- Job: turn an X-ray tube head about its own axis; the 220 mm barrel passes through the part.
- Drive: an HTD 5M belt, 9 mm wide, from a flanged 28-tooth pinion limited to 7.2 N m. The tube is to get 40 N m at the peak.
- One face sits on a carrier ring, 260 mm outside and 226 mm inside, with three M5 threads on a 121.5 mm radius at 120, 180 and 240 degrees.
- A clamp lies flat on the other face. Its three M5 screws pass through to the carrier on the same radius, at 300, 0 and 60 degrees.
- Half a turn in all, slow, in dusty halls.
- 40 a year.

The torque sets the teeth: 40 / 7.2 is 5.6, so I take 6:1, which makes 168 teeth and about 266 mm over the tips. No stock pulley leaves a 226 mm hole in that, so this is a ring of our own in 6061, light and easy to cut.

At 40 a year a gear cutter isn't needed. A blank is laser-cut, and the mill then works the rim. HTD grooves are round, so each is drilled at 3.3 mm before the rim is cut down to the tips and the tooth edges are rounded.

The ring is 12 mm thick, 1.5 mm wider than the belt on each side. It has no flanges, because the pinion's flanges guide the belt.

Three screws hold it to the carrier. Their heads are countersunk, since the clamp lies flat on that face. Three plain 5.5 mm holes let the clamp's screws pass. Almost 4 mm of metal remains between the countersinks and the tooth grooves.

The model, in CadQuery:

```python
"""Ring pulley."""

import math
import cadquery as cq


def polar(radius, angle, centre=(0, 0)):
    return centre[0] + radius * math.cos(math.radians(angle)), centre[1] + radius * math.sin(math.radians(angle))


def heading(a, b):
    return math.degrees(math.atan2(b[1] - a[1], b[0] - a[0]))


def circle_of(radius, angles):
    return [polar(radius, angle) for angle in angles]


def turned(point, angle):
    return polar(math.hypot(*point), heading((0, 0), point) + angle)


CLEAR = {3: 3.4, 4: 4.5, 5: 5.5, 6: 6.6, 8: 9}
SINK_D = 11.2
BELT_PITCH = 5
PITCH_LINE = 0.57
GROOVE_D = 3.3
GROOVE_SINK = 0.45
TOOTH_R = 0.5
CARRIER_BORE = 226
CARRIER_SCREW_R = 121.5
CLAMP_ANGLES = (300, 0, 60)
PULLEY_ANGLES = (120, 180, 240)
ROLL_TEETH = (28, 168)
RING_PULLEY_T = 12


def tip_radius(teeth):
    return teeth * BELT_PITCH / 2 / math.pi - PITCH_LINE


def tooth_form(teeth):
    """One pitch of an HTD 5M pulley, as three points of each arc: tip radius, round groove, tip radius, land."""
    tips, groove_r = tip_radius(teeth), GROOVE_D / 2
    sunk, crown, apart = tips - GROOVE_SINK, tips - TOOTH_R, groove_r + TOOTH_R
    half = math.degrees(math.acos((sunk**2 + crown**2 - apart**2) / (2 * sunk * crown)))
    centre = polar(crown, half)
    flank = heading(centre, (sunk, 0)) % 360 - 360
    after = [polar(TOOTH_R, way, centre) for way in (flank, (flank + half) / 2, half)]
    before = [(x, -y) for x, y in reversed(after)]
    return [before, [before[-1], (sunk - groove_r, 0), after[0]], after, circle_of(tips, (half, 180 / teeth, 360 / teeth - half))]


def toothed(teeth):
    """The outline of an HTD 5M pulley."""
    pitch = tooth_form(teeth)
    outline = cq.Workplane("XY").moveTo(*pitch[0][0])
    for k in range(teeth):
        for _, middle, end in pitch:
            outline = outline.threePointArc(turned(middle, 360 * k / teeth), turned(end, 360 * k / teeth))
    return outline.close()


result = (
    toothed(ROLL_TEETH[1])
    .extrude(RING_PULLEY_T)
    .faces(">Z")
    .workplane(origin=(0, 0, 0))
    .hole(CARRIER_BORE)
    .pushPoints(circle_of(CARRIER_SCREW_R, CLAMP_ANGLES))
    .hole(CLEAR[5])
    .pushPoints(circle_of(CARRIER_SCREW_R, PULLEY_ANGLES))
    .cskHole(CLEAR[5], SINK_D, 90)
)
```
